House wiring, copper or aluminium from 14 to 4 AWG (up to 5.9 mm across), is clamped in a circuit breaker by a box terminal with an M7 screw tightened to 4.6 N m, which pulls with about 3.3 kN (4.6 / (0.2 × 0.007)). Each terminal stands in a plastic well 10.0 mm wide and 19.3 mm deep from front to back, under a copper tang whose flat lies 9.6 mm above the well's floor; the tang's other leg, 6.8 mm wide and 1.52 mm thick, hangs inside the terminal from 14.1 to 15.6 mm behind the well's front wall, the wire comes up through the floor just in front of it, and the screw enters from the front 4.8 mm above the floor. There are three per breaker, 900,000 a year, so weight and cost both count.

At 900,000 a year a box terminal should need little machining. This one has a single section throughout, so it is sawn from a hollow 6061-T6 extrusion in 9.6 mm lengths, then tapped and tinned. It weighs about 2.5 g; in brass the same shape would weigh 8 g. The tin suits both copper and aluminium wire.

The opening is 7.2 mm wide. With the tang inside, 7.0 mm remain between it and the front wall, enough for a 5.9 mm conductor.

The wall on the screw's side is 7 mm thick, which gives the M7 thread seven turns at 1 mm pitch in a soft metal. The opposite wall, which backs the tang, is 3.6 mm.

The side walls are 1.3 mm each, as the well is only 10 mm wide. Together they have 25 mm², so 3.3 kN puts them under an average of about 132 MPa, roughly half the alloy's yield. Bending comes on top, so the tightening torque must be tested.

The model, in build123d:

```python
"""Lug. Box lug to UL 486 for 14 to 4 AWG."""

from build123d import *

LUG_W = 9.8
LUG_L = 19.1
LUG_H = 9.6
LUG_ROOF = 7
LUG_FLOOR = 3.6
WINDOW_W = 7.2
SCREW_D = 7
CUT = Mode.SUBTRACT


def rect(u0, u1, v0, v1):
    return [(u0, v0), (u1, v0), (u1, v1), (u0, v1)]


def outline(points, radius=0):
    """A polygon with rounded corners; a third number gives a corner its own radius."""
    with BuildSketch() as sketch:
        Polygon(*[p[:2] for p in points], align=None)
        for u, v, *own in points:
            if r := (own or [radius])[0]:
                fillet(sketch.vertices().sort_by_distance((u, v))[0], r)
    return sketch.face()


def disc(centre, d):
    return Pos(*centre) * Face(Wire.make_circle(d / 2))


def straight(face, start, end, mode=Mode.ADD, plane=Plane.XY):
    extrude(plane.offset(start) * face, end - start, mode=mode)


with BuildPart() as lug:
    straight(outline(rect(-LUG_W / 2, LUG_W / 2, 0, LUG_L), 0.6), 0, LUG_H)
    straight(outline(rect(-WINDOW_W / 2, WINDOW_W / 2, LUG_ROOF, LUG_L - LUG_FLOOR), 0.2), 0, LUG_H, CUT)
    straight(disc((0, LUG_H / 2), SCREW_D), 0, -LUG_ROOF - 1, CUT, Plane.XZ)  # M7

result = lug.part
```
